Owners of a pool cleaner want to see its small water turbine turning. This part closes a round hole in the turbine's housing and also holds a shaft bearing.

Datum: the housing's outer face, z outward, on the shaft's axis.
- Hole: 34 mm across, through a 2 mm wall. The joint is permanent.
- Bearing bush: its 9 mm neck passes outward and has one flat, 3.9 mm from the axis. Its flange, 11.4 mm across, lies from z = −2 to 0. The bush must not turn.
- Radial load from the shaft: 40 N.
- A wheel turns outside from z = 2.4.
- Inside, the rotor's hub ends 0.3 mm short of the housing's inner face, and dirty water flows past.
- Chlorinated pool water; 30,000 a year.

Clear polycarbonate suits a part that must be seen through and also carry a bearing. It is moulded in polished steel and gated at the rim, away from the view.

The plate is 1.7 mm thick and lies on the outside of the housing, which leaves 0.7 mm to the turning wheel. A thin ring under it fills the wall's 2 mm depth. It is 33.9 mm across, so 0.05 mm a side remains for adhesive. The flange reaches 1.5 mm past the ring and sets the depth while the bond cures.

Inside the ring the plate is recessed by those same 2 mm, which makes room for the bush's flange and keeps it out of the rotor's way. The hole is 9.15 mm with a matching flat, so shaft friction cannot turn the bush. The 40 N bears on about 9 × 1.7 mm, or 2.6 MPa.

CAD program (FreeCAD, mm):

```python
"""Window."""

import FreeCAD as App
import Part
from FreeCAD import Vector

BORE_PLAY = 0.15
GLUE_GAP = 0.05
CASE_WALL = 2
WINDOW_D = 34
WINDOW_T = 1.7
BUSH_D = 9
BUSH_FLAT = 3.9


def turned(points):
    """A half section of (radius, z), revolved about Z."""
    wire = Part.makePolygon([Vector(x, 0, z) for x, z in points + points[:1]])
    return Part.Face(wire).revolve(Vector(0, 0, 0), Vector(0, 0, 1), 360)


def bush_key(play, height):
    """The flatted neck of the window's bush, or with play its hole."""
    neck = Part.makeCylinder((BUSH_D + play) / 2, height)
    flat = Part.makeBox(BUSH_D, BUSH_D, height, Vector(BUSH_FLAT + play / 2, -BUSH_D / 2, 0))
    return neck.cut(flat)


def make_window():
    """Shows the rotor turning."""
    r = WINDOW_D / 2 - GLUE_GAP
    window = turned([(0, 0), (r - 1.6, 0), (r - 1.5, -CASE_WALL), (r - 0.3, -CASE_WALL), (r, 0.3 - CASE_WALL), (r, 0),
                     (r + 1.5, 0), (r + 1.5, WINDOW_T), (0, WINDOW_T)])
    return window.cut(bush_key(BORE_PLAY, WINDOW_T))


result = make_window()
Part.show(result)
```
